The top plate of a three-jaw air gripper keeps everything below it in place. Zero is the axis and the top of the 64 mm body.

Each jaw has a foot 15.92 mm wide under the plate and a neck 10 mm wide that passes through it, from radius 11.3 outward, moving 6 mm out. Fingers sit 6 mm above zero and sweep over the plate.

The body offers nine M4 threads: three at radius 14 midway between jaws, and six at 23.8 mm along and 12 mm to either side of each jaw. Three M5 socket heads, 8.5 mm across, lie midway between jaws at radius 28, and must go in with the plate on. So must two 4 mm round switches at radius 28, 43° either side of the first jaw.

One jaw may lift with 540 N or twist about its travel with 11.7 N m. Six posts, 13.5 mm along and 8.3 to 15.8 mm beside the jaws, push up with 194 N each. We need 1,500 a year.

Twist is the hard case: 11,700 / 14 ≈ 840 N against one edge of a window. Two M4 screws stand about 7 mm from that edge, each good for some 5 kN, so the plate bends over a short arm. At 4.5 mm it leaves 1.5 mm under the fingers; a proof load must confirm its stiffness.

Countersunk heads keep the top flat for them. The windows are 10.4 mm wide, 0.2 mm clear of each neck side, and a 0.3 mm lead-in underneath helps the plate down over the jaws.

The plate is cut back to radius 23.5 wherever a bolt head must pass. Beside the first jaw these cut-outs are 44° wide, so each also opens a switch slot. The third has no switch near it and is only 9 mm wide, which keeps more of the plate.

I start from a turned 6061-T6 disc with a stub to hold it, mill outline and holes, face the stub off and anodise it.

The model, in CadQuery:

```python
"""Cover."""

import math
import cadquery as cq

EDGE = 0.3
JAW_ANGLES = (-60, 60, 180)
BOLT_ANGLES = (0, 120, 240)
BACK = BOLT_ANGLES[1]
BOLT_CIRCLE = 56
BOLT_RECESS = 9
COVER_D, COVER_T, COVER_CORNER = 63.6, 4.5, 0.6
BEVEL_W, BEVEL_ANGLE = 1.5, 30  # round the top of the rim
BEVEL_H = BEVEL_W * math.tan(math.radians(BEVEL_ANGLE))
WINDOW_W, WINDOW_R, WINDOW_CORNER = 10.4, 9.3, 2  # slots for the jaws' necks
SCALLOP_R = (BOLT_CIRCLE - BOLT_RECESS) / 2  # as deep as the recess, so a bolt's head passes with the cover on
SCALLOP_ANGLE, SCALLOP_CORNER = 44, 4  # each scallop also opens a switch slot
INNER_SCREW_R, OUTER_SCREW = 14, (23.8, 12)  # the outer ones along and across a jaw
SCREW_HOLE, COUNTERSINK_D = 4.3, 8


def polar(r, angle, across=0):
    """The point r out along a direction, and across to the left of it."""
    a = math.radians(angle)
    return r * math.cos(a) - across * math.sin(a), r * math.sin(a) + across * math.cos(a)


def cut_turned(body, tool, angles):
    """The body less the tool, turned about the axis to each direction."""
    for angle in angles:
        body = body.cut(tool.rotate((0, 0, 0), (0, 0, 1), angle))
    return body


SCREW_POINTS = [polar(OUTER_SCREW[0], a, side * OUTER_SCREW[1]) for a in JAW_ANGLES for side in (-1, 1)]
SCREW_POINTS += [polar(INNER_SCREW_R, a) for a in BOLT_ANGLES]


def bolt_notch():
    return (
        cq.Workplane("XY")
        .center((BOLT_CIRCLE + BOLT_RECESS) / 2, 0)
        .slot2D(2 * BOLT_RECESS, BOLT_RECESS)
        .extrude(COVER_T)
    )


def scallop():
    """The wide cut-out of the cover, about +x."""
    half = SCALLOP_ANGLE / 2
    return (
        cq.Workplane("XY")
        .moveTo(*polar(SCALLOP_R, -half))
        .lineTo(*polar(COVER_D, -half))
        .lineTo(*polar(COVER_D, half))
        .lineTo(*polar(SCALLOP_R, half))
        .threePointArc((SCALLOP_R, 0), polar(SCALLOP_R, -half))
        .close()
        .extrude(COVER_T)
        .edges("|Z")
        .edges("<X")
        .fillet(SCALLOP_CORNER)
    )


window = (
    cq.Workplane("XY")
    .box(COVER_D, WINDOW_W, COVER_T, centered=(False, True, False))
    .edges("|Z")
    .fillet(WINDOW_CORNER)
    .translate((WINDOW_R, 0, 0))
)

cover = cq.Workplane("XY").circle(COVER_D / 2).extrude(COVER_T)
cover = cut_turned(cover, window, JAW_ANGLES)
cover = cut_turned(cover, scallop(), [a for a in BOLT_ANGLES if a != BACK])
cover = cut_turned(cover, bolt_notch(), [BACK])
cover = (
    cover.edges("|Z")
    .filter(lambda e: math.hypot(e.Center().x, e.Center().y) > COVER_D / 2 - BEVEL_W)
    .fillet(COVER_CORNER)
)

bevel = (
    cq.Workplane("XZ")
    .polyline([
        (COVER_D / 2 - BEVEL_W, COVER_T),
        (COVER_D / 2 + BEVEL_W, COVER_T - 2 * BEVEL_H),
        (COVER_D / 2 + BEVEL_W, COVER_T),
    ])
    .close()
    .revolve(360, (0, 0), (0, 1))
)
cover = cover.cut(bevel)

# lead-in for the jaws' necks
lead_in = (
    cq.Workplane("XY")
    .placeSketch(cq.Sketch().rect(COVER_D / 2, WINDOW_W + 2 * EDGE).vertices().fillet(WINDOW_CORNER + EDGE))
    .extrude(2 * EDGE, taper=45)
    .translate((WINDOW_R - EDGE + COVER_D / 4, 0, 0))
)
cover = cut_turned(cover, lead_in, JAW_ANGLES)

cover = (
    cover.copyWorkplane(cq.Workplane("XY", origin=(0, 0, COVER_T)))
    .pushPoints(SCREW_POINTS)
    .cskHole(SCREW_HOLE, COUNTERSINK_D, 90)
)

result = cover
```
